This block carries the centre bearing of a vise spindle and fixes where the jaws meet. Measure from the rail top and the vise centre.

The spindle axis is 95 mm up. The bearing housing drops in from above. It has a band 39.96 mm in diameter and 9.96 mm wide, drawn out 4.5 mm downward, with hubs up to 36 mm on both sides. Its tongue, 9.96 x 23 mm with 4.5 mm corners, reaches 37 mm below the axis. An M8 clamp screw and an M8 ball plunger hold the tongue; its detent is 31 mm below the axis, at the front.

The base offers M8 threads at (19, -14.5) and (-19, 14.5), and a 12 mm pin standing 12 mm high at the centre. The block must shift at least 1 mm each way along the spindle and then hold 3 kN.

Two towers close over it. Their recess is 48 mm wide and reaches 34.5 mm from centre at height 18, narrowing at 18 degrees to 13 mm. 400 a year, in coolant.

The closing towers set the outline: a foot 66 x 44 mm and 18 mm high, then sides sloping at 18 degrees to a top at 93 mm. That leaves 1.5 mm lengthwise and 2 mm at each side. I mill it from tempered 42CrMo4 and blacken it.

The top lies below the spindle axis, so the cradle is open and the housing drops in. A groove 10 mm wide takes the band, and its shoulders carry the thrust. The pocket below is 10.2 x 23.2 mm. The clamp screw pushes the tongue across that play against the far wall, which lies flush with the groove's shoulder.

Foot slots 10.5 x 9 mm let M8 screws shift 1.25 mm each way. Two M8 centring screws, 7 mm either side of centre, bear on opposite flanks of the pin, which stands in a 16 mm slot. Notches at opposite corners make room for the foot screws' heads and key.

CAD program (OpenSCAD, mm):

```openscad
// Pedestal.

$fn = 96;
EPS = 0.01;

AXIS_Z = 140;
SLOPE = 18;
LEAN = tan(SLOPE);
PITCH = [[3, 0.5], [6, 1], [8, 1.25], [12, 1.75], [16, 1.5]];
TAP_DRILL = [[3, 2.5], [6, 5], [8, 6.8], [12, 10.2], [16, 14.5]];
DRILL_PAST = 4;  // pitches drilled beyond a thread
MOUTH = 0.5;     // chamfer at a hole's mouth
BASE_H = 45;
BAND_D = 40;
BAND_W = 10;
SKIRT_DROP = 4.5;
TONGUE_W = 23;
TONGUE_R = 4.5;
TONGUE_PLAY = 0.2;  // taken up by clamp screw and plunger
PED_L = 66;
PED_W = 44;
PED_H = 93;
PED_FOOT_H = 18;
PED_TOP_R = 2;
PED_EDGE = 0.5;
PED_AXIS = AXIS_Z - BASE_H;
CRADLE_D = 36.4;
PED_TOP_X = PED_L / 2 - (PED_H - PED_FOOT_H) * LEAN;
NOTCH_Y = 7;
NOTCH_X = 1.5;
NOTCH_KNEE = 42;
NOTCH_R = 5;
FOOT_SCREWS = [[19, -14.5], [-19, 14.5]];
FOOT_SLOT_L = 10.5;  // the centre adjusts by 1.2 each way
FOOT_SLOT_W = 9;
CENTRING_X = 7;
CENTRING_Z = 7.5;
CENTRING_TAP = 24;
CLAMP_Z = 68.5;
CLAMP_SPOT_D = 11;
CLAMP_SPOT_X = 14;
PLUNGER_Z = 64;
POCKET_Z = 57;  // takes the housing's tongue
PIN_SLOT_L = 16;
PIN_SLOT_W = 12.1;
PIN_SLOT_DEPTH = 13;

// Blind tapped hole, down from the origin.
module tapped(size, depth) {
    mouth_r = size / 2 + MOUTH;
    drilled = depth + DRILL_PAST * lookup(size, PITCH);
    translate([0, 0, -depth]) cylinder(h = depth + EPS, d = size);
    translate([0, 0, -mouth_r]) cylinder(h = mouth_r + EPS, r1 = 0, r2 = mouth_r + EPS);
    translate([0, 0, -drilled]) cylinder(h = drilled + EPS, d = lookup(size, TAP_DRILL));
}

// Slot along x, by its overall length.
module slot(length, width) {
    hull()
        for (side = [-1, 1])
            translate([side * (length - width) / 2, 0]) circle(d = width);
}

module pedestal_outline() {
    top_x = PED_TOP_X - PED_TOP_R * tan((90 - SLOPE) / 2);
    hull() {
        translate([-PED_L / 2, 0]) square([PED_L, PED_FOOT_H]);
        for (side = [-1, 1])
            translate([side * top_x, PED_H - PED_TOP_R]) circle(PED_TOP_R);
    }
}

// Room for a foot screw and its key, seen from the side.
module pedestal_notch() {
    offset(r = NOTCH_R) offset(delta = -NOTCH_R)
        polygon([[NOTCH_X, PED_FOOT_H], [PED_L, PED_FOOT_H], [PED_L, AXIS_Z],
                 [PED_TOP_X, AXIS_Z], [PED_TOP_X, NOTCH_KNEE]]);
}

// Outline across the full width, its end faces chamfered all round.
module pedestal_body() {
    rotate([90, 0, 0]) hull() {
        linear_extrude(PED_W - 2 * PED_EDGE, center = true) pedestal_outline();
        linear_extrude(PED_W, center = true) offset(delta = -PED_EDGE) pedestal_outline();
    }
}

module pedestal() {
    difference() {
        pedestal_body();

        for (turn = [0, 180])
            rotate([0, 0, turn]) translate([0, -NOTCH_Y, 0]) rotate([90, 0, 0])
                linear_extrude(PED_W) pedestal_notch();

        // Cradle and the wider groove for the band
        translate([0, 0, PED_AXIS]) rotate([0, 90, 0])
            cylinder(h = 2 * PED_L, d = CRADLE_D, center = true, $fn = 192);
        translate([-BAND_W / 2, 0, PED_AXIS]) rotate([90, 0, 90])
            linear_extrude(BAND_W) rotate(90)
                slot(2 * SKIRT_DROP + BAND_D, BAND_D, $fn = 192);

        // Tongue pocket
        translate([0, 0, POCKET_Z]) linear_extrude(PED_H)
            offset(r = TONGUE_R) offset(delta = -TONGUE_R)
                translate([-BAND_W / 2 - TONGUE_PLAY, -(TONGUE_W + TONGUE_PLAY) / 2])
                    square([BAND_W + TONGUE_PLAY, TONGUE_W + TONGUE_PLAY]);

        // Pin slot and foot screw slots
        translate([0, 0, -EPS]) linear_extrude(PIN_SLOT_DEPTH + EPS)
            slot(PIN_SLOT_L, PIN_SLOT_W);
        for (p = FOOT_SCREWS)
            translate([p[0], p[1], -EPS]) linear_extrude(PED_FOOT_H + 2 * EPS)
                slot(FOOT_SLOT_L, FOOT_SLOT_W);

        // Centring screws
        for (x = [-CENTRING_X, CENTRING_X])
            translate([x, -PED_W / 2, CENTRING_Z]) rotate([90, 0, 0])
                tapped(8, CENTRING_TAP);

        // Plunger
        translate([0, 0, PLUNGER_Z]) rotate([90, 0, 0])
            cylinder(h = PED_W / 2 + EPS, r = 4);

        // Clamp screw and its spot face
        translate([0, 0, CLAMP_Z]) rotate([0, -90, 0]) {
            cylinder(h = PED_L / 2, r = 4);
            translate([0, 0, CLAMP_SPOT_X])
                cylinder(h = PED_L / 2 - CLAMP_SPOT_X, d = CLAMP_SPOT_D);
        }
    }
}

pedestal();
```
